- Closes the seam where a dragon's foam neck turns in its foam chest, so that nobody sees or reaches in and most rain stays out.
- Datum: the neck's pivot. The neck's root ends in a round rim of 162 mm radius, 80 mm below it. The chest's socket follows a ball round the same pivot, 1.5 mm away.
- The neck nods and turns by about 12° each way from its middle position.
- The foot of the steel yoke in the middle, just above the level of the rim, fits in a circle of 66 mm radius. Higher up, the yoke's cheeks reach out to 93 mm.
- It must not hold the neck back: the drive has little force to spare.
- Two of these are used together, one glued to the neck and one to the chest. That makes 40 a year.

When the neck nods by 12°, one side of its rim lifts by 162 × sin 12° = 34 mm. A single sheet across the seam would have to stretch by that much and would pull on the drive. Two flat rings, sewn together round their inner edge, open like a bellows instead.

Each ring is 1 mm stretch fabric with an outer radius of 164 mm, 2 mm more than the neck's rim, where it is glued. The hole has a 107 mm radius. The ring is then 57 mm broad, so the pair can open well past 34 mm before the cloth is taut, and the fabric's stretch is left over for the turning. The hole also clears the yoke's foot by some 40 mm all round and its cheeks by 14 mm, and the fabric stretches enough to be pulled over the bare steel before the foam goes on.

A laser cuts it and needs no tool.

The model, in build123d:

```python
"""Centre gaiter, flat on z = 0 about its own middle. The neck's pivot is straight above: 81 mm for the ring on the neck, 82 mm for the one on the chest."""

from build123d import *

NECK_Z = 740  # height of the three pitch axes
NECKS = {  # root x, y; heading; jaw pin ahead of and above the root; droop of the head
    "centre": ((-425, 0), 193, (292, 785), 18),
    "left": ((-245, -240), 235, (470, 782), 34),
    "right": ((-290, 275), 164, (899, 47), 22),
}
NECK_BALLS = {"centre": (162, 80, 0), "left": (130, 75, 0), "right": (145, 70, 30)}  # a neck's root: radius, depth under the pivot, lean
TAIL_PIVOT, TAIL_BALL = (511, 0, 325), (112, 60, 40)  # radius of the tail's root, distance behind the pivot, fall
MEMBRANE = 1
GAITERS = {"centre": (55, 0), "left": (50, 0), "right": (48, 28), "tail": (40, 0)}  # two rings of stretch fabric at each root: breadth, shift of the hole
NECK = {n: Pos(*root, NECK_Z) * Rot(0, 0, heading) for n, (root, heading, _, _) in NECKS.items()}


def holes(d, spots):
    """Round holes, as a list of faces to be cut out."""
    return [Pos(*spot) * Face(Wire.make_circle(d / 2)) for spot in spots]


def plate(thickness, outline, *openings):
    """A flat piece on z = 0."""
    with BuildPart() as piece:
        with BuildSketch():
            add(outline)
            for opening in openings:
                add(opening, mode=Mode.SUBTRACT)
        extrude(amount=thickness)
    return piece.part


def root_of(limb):
    """The place of a limb's pivot, with Z square to the seam at its root; the seam's radius, and its depth under the pivot."""
    if limb == "tail":
        return Pos(TAIL_PIVOT) * Rot(0, TAIL_BALL[2] - 90, 0), *TAIL_BALL[:2]
    return NECK[limb] * Rot(0, NECK_BALLS[limb][2], 0), *NECK_BALLS[limb][:2]


limb = "centre"

radius, (breadth, shift) = root_of(limb)[1], GAITERS[limb]

result = plate(MEMBRANE, Face(Wire.make_circle(radius + 2)), holes(2 * (radius - breadth), [(shift, 0)]))
```
